Fingers must not reach a turntable's gears from below. The turning deck has a hanging skirt, 592 mm inside, and a 366 mm ring gear 25 mm above the carriage's top face; this part closes the space under them and stands still. Measured from the deck's axis, it has to pass around a 340 mm slewing ring, four round flanges of 58 mm at (±150, ±150), and a 66 mm pinion at (-205, -44), which is already in place when the part goes on from above. The carriage offers M4 fixing points at (±118, ±166) and (±166, ±118), on standoffs 10 mm high; the skirt's lower edge hangs 9 mm above the carriage's top face. The pinion's teeth begin 22 mm above that face, on a 38 mm hub, and the carriage's edge runs 42 mm outside the pinion's axis. It carries no load but a stray hand, indoors. The yearly number is 200.

A flat ring suits the job, since everything it must avoid passes straight through it; only the pinion's window needs a cover of its own.

Its outside is 582 mm, which leaves a 5 mm gap to the turning skirt: free running, but too narrow for a finger. The 344 mm opening clears the slewing ring by 2 mm. Four 60 mm holes clear the flanges by 1 mm, and a 72 mm wide window lets the ring drop over the pinion with 3 mm to spare.

Left open, that window would let a finger in. It lies 10 mm above the carriage and only 1 mm inside its edge, while ISO 13857 asks for 80 mm between a 10 mm slot and the danger. Two half plates of the same sheet therefore close it, slid in from both sides through the 10.5 mm between the ring and the pinion's teeth. They keep to the 344 mm opening and leave a 42 mm hole round the hub: its 2 mm gap is too narrow for a finger, and so is the 1 mm joint between the plates. Two 4.2 mm tapping screws hold each plate to the ring; they are 9.5 mm long with flat ends, and stop 3.5 mm above the carriage.

The half plate is a piece of its own, made twice; the program below builds the ring, with the four 3.4 mm holes for those screws. The half plate's designer is asked for half of a 100 mm square round the pinion's axis, with 8 mm corners and two 4.5 mm holes, 43 mm from the middle of the joint and 20 mm to either side of the axis. The turntable must not run until both are on.

The window points at the deck's axis, so both half plates are the same piece, one of them turned over. It is cut through to the opening at its full 72 mm width: a closed square would leave a strip only 2 mm wide beside the slewing ring or, set parallel to the carriage's edge, a tongue with a sharp point.

Eight 4.5 mm holes match the fixing points, which lie about 204 mm from the axis. The sheet overhangs them by some 87 mm, so it should be light as well as stiff enough for a hand: 1.5 mm aluminium weighs about 0.66 kg with the half plates.

The ring and the half plates are flat, with nothing but cut-outs, so laser cutting makes them in a single step. Powder coating finishes them.

The part in CadQuery (millimetres):

```python
"""Gear guard. It shuts the deck's skirt from below."""

import math
import cadquery as cq

SIDES = (-1, 1)
CLEAR = {3: 3.4, 4: 4.5, 5: 5.5, 6: 6.6, 8: 9, 10: 11}  # ISO 273 medium


def sin(degrees):
    return math.sin(math.radians(degrees))


def cos(degrees):
    return math.cos(math.radians(degrees))


def corners_of(x, y):
    """The four points (+-x, +-y)."""
    return [(i * x, j * y) for j in SIDES for i in SIDES]


GUIDES = corners_of(150, 150)
HOLDER_FLANGE = (58, 8)
RING_OD = 340
MODULE = 3
GEAR_TEETH = 120
PINION_TEETH = 20
PINION_BEARING = 192
PINION_AT = tuple(MODULE * (GEAR_TEETH + PINION_TEETH) / 2 * f(PINION_BEARING) for f in (cos, sin))
DECK_SKIRT_D, DECK_SKIRT = 600, (4, 28)  # the skirt's outside diameter; its wall and height
GUARD, GUARD_HOLES, GUARD_WINDOW = (DECK_SKIRT_D - 2 * DECK_SKIRT[0] - 10, RING_OD + 4, 1.5), corners_of(118, 166) + corners_of(166, 118), 72
PINION_PLACE = cq.Plane(origin=(*PINION_AT, 0), xDir=(cos(PINION_BEARING), sin(PINION_BEARING), 0), normal=(0, 0, 1))  # x points away from the deck's axis
PLATE_HOLES, PLATE_PILOT = corners_of(20, 43), 3.4  # for the 4.2 mm tapping screws of the two half plates that close the window

outside, inside, t = GUARD

# the window runs through to the opening
window = (
    cq.Workplane(PINION_PLACE)
    .center(GUARD_WINDOW / 2 - 1.5 * GUARD_WINDOW / 2, 0)
    .rect(1.5 * GUARD_WINDOW, GUARD_WINDOW)
    .extrude(t)
    .edges("|Z")
    .fillet(8)
)
plate_holes = cq.Workplane(PINION_PLACE).pushPoints(PLATE_HOLES).circle(PLATE_PILOT / 2).extrude(t)

guard = (
    cq.Workplane("XY")
    .circle(outside / 2)
    .circle(inside / 2)
    .extrude(t)
    .pushPoints(GUIDES)
    .circle(HOLDER_FLANGE[0] / 2 + 1)
    .cutBlind(t)
    .pushPoints(GUARD_HOLES)
    .circle(CLEAR[4] / 2)
    .cutBlind(t)
    .cut(window)
    .cut(plate_holes)
)

result = guard
```
